- One upright side of a robot's neck. It holds the servo that tilts the head.
- Datum: the tilt axis; y up, x backward.
- Servo: output on the axis, case 40.4 × 20 mm with its middle 10.1 mm from the output; ears 54.5 mm long, with four holes on 49.5 × 10 mm. It lies at 43° to the level, its long end forward and down. The ears bear on the plate's inner face, and the case passes 7.5 mm beyond it.
- Neck floor: 6.35 mm thick, underside at y = −39.5, with two 10 mm tabs at x = ±13 and an M3 thread midway between them. It is ABS.
- The head's platform swings round the axis, 24.4 mm away, 30° down and 45° up.
- Load: 1 N m at servo stall; more if a hand forces the head down onto the plate.
- 20 a year.

The servo's slant gives this plate its odd outline. The upper end is a 22 mm radius about the tilt axis, so the platform clears it by 2.4 mm throughout its travel. Lower down, a rounded nose reaches about 36 mm forward to carry the two far servo screws.

The case passes through a slanted window of 40.9 × 20.5 mm, and the ears bolt behind it through 3.4 mm holes.

I rout the plate with a 2 mm cutter from 6.35 mm ABS, the floor's own material, so the two can be cemented. It must not be laser cut: ABS melts at the edges and gives off hydrogen cyanide. Slots of 10.2 × 6.55 mm fit over the floor's tabs, once the corners that the cutter leaves round are filed square. At stall, 1 N m over tabs 26 mm apart is 38 N each, which cement and tabs carry; the single screw only draws the joint together.

The foot is 50.8 mm wide and reaches 2.8 mm below the floor, which closes the slots at the bottom. There is also a small triangular window above the foot.

CAD program (CadQuery, mm):

```python
"""Servo side."""

import cadquery as cq

THICK = 6.35
CLEAR = 3.4
SERVO_L = 40.4
SERVO_W = 20
SERVO_AXIS = 10.1
SERVO_HOLES_L = 49.5
SERVO_HOLES_W = 10
SERVO_MID = SERVO_AXIS - SERVO_L / 2
SERVO_HOLES = [(SERVO_MID + i * SERVO_HOLES_L / 2, j * SERVO_HOLES_W / 2) for i in (-1, 1) for j in (-1, 1)]
NECK_FLOOR_Z, NECK_L, NECK_SKIRT = 138, 50.8, 2.8
TAB_W, TAB_Y, TAB_PLAY = 10, 13, 0.2
TILT_Z = 177.5
NECK_R, SERVO_LEAN = 22, 43
NOSE, CREASE, CHIN = (-37.5, -16.5), (-21, -0.5), -30  # from the tilt axis
NAPE, NAPE_FOOT = (14, -22.5), -34.5
NECK_WINDOW = [(-9, -28.5), (10, -28.5), (1.5, -19)]


def neck_side():
    """About the tilt axis; x points to the back."""
    floor = NECK_FLOOR_Z - TILT_Z
    foot = floor - NECK_SKIRT
    outline = [
        (-NECK_L / 2, foot),
        (NECK_L / 2, foot),
        (NECK_L / 2, NAPE_FOOT),
        NAPE,
        (NAPE[0], 0),
        CREASE,
        NOSE,
        (-NECK_L / 2, CHIN),
    ]
    window = cq.Workplane("XY").polyline(NECK_WINDOW).close().extrude(THICK).edges("|Z").fillet(1.5)
    tabs = (
        cq.Workplane("XY")
        .pushPoints([(-TAB_Y, floor + THICK / 2), (TAB_Y, floor + THICK / 2)])
        .rect(TAB_W + TAB_PLAY, THICK + TAB_PLAY)
        .extrude(THICK)
    )
    return (
        cq.Workplane("XY")
        .polyline(outline)
        .close()
        .extrude(THICK)
        .edges("|Z")
        .filter(lambda e: e.Center().y < NOSE[1] + 0.1)
        .fillet(3)
        .union(cq.Workplane("XY").circle(NECK_R).extrude(THICK))
        .cut(window)
        .cut(tabs)
    )


NECK_FLOOR_SCREW = (0, NECK_FLOOR_Z + THICK / 2 - TILT_Z)

servo = (
    cq.Workplane("XY")
    .center(SERVO_MID, 0)
    .rect(SERVO_L + 0.5, SERVO_W + 0.5)
    .extrude(THICK)
    .edges("|Z")
    .fillet(1)
    .rotate((0, 0, 0), (0, 0, 1), SERVO_LEAN)
)
servo_screws = (
    cq.Workplane("XY")
    .pushPoints(SERVO_HOLES)
    .circle(CLEAR / 2)
    .extrude(THICK)
    .rotate((0, 0, 0), (0, 0, 1), SERVO_LEAN)
)
floor_screw = cq.Workplane("XY").center(*NECK_FLOOR_SCREW).circle(CLEAR / 2).extrude(THICK)

result = neck_side().cut(servo).cut(servo_screws).cut(floor_screw)
```
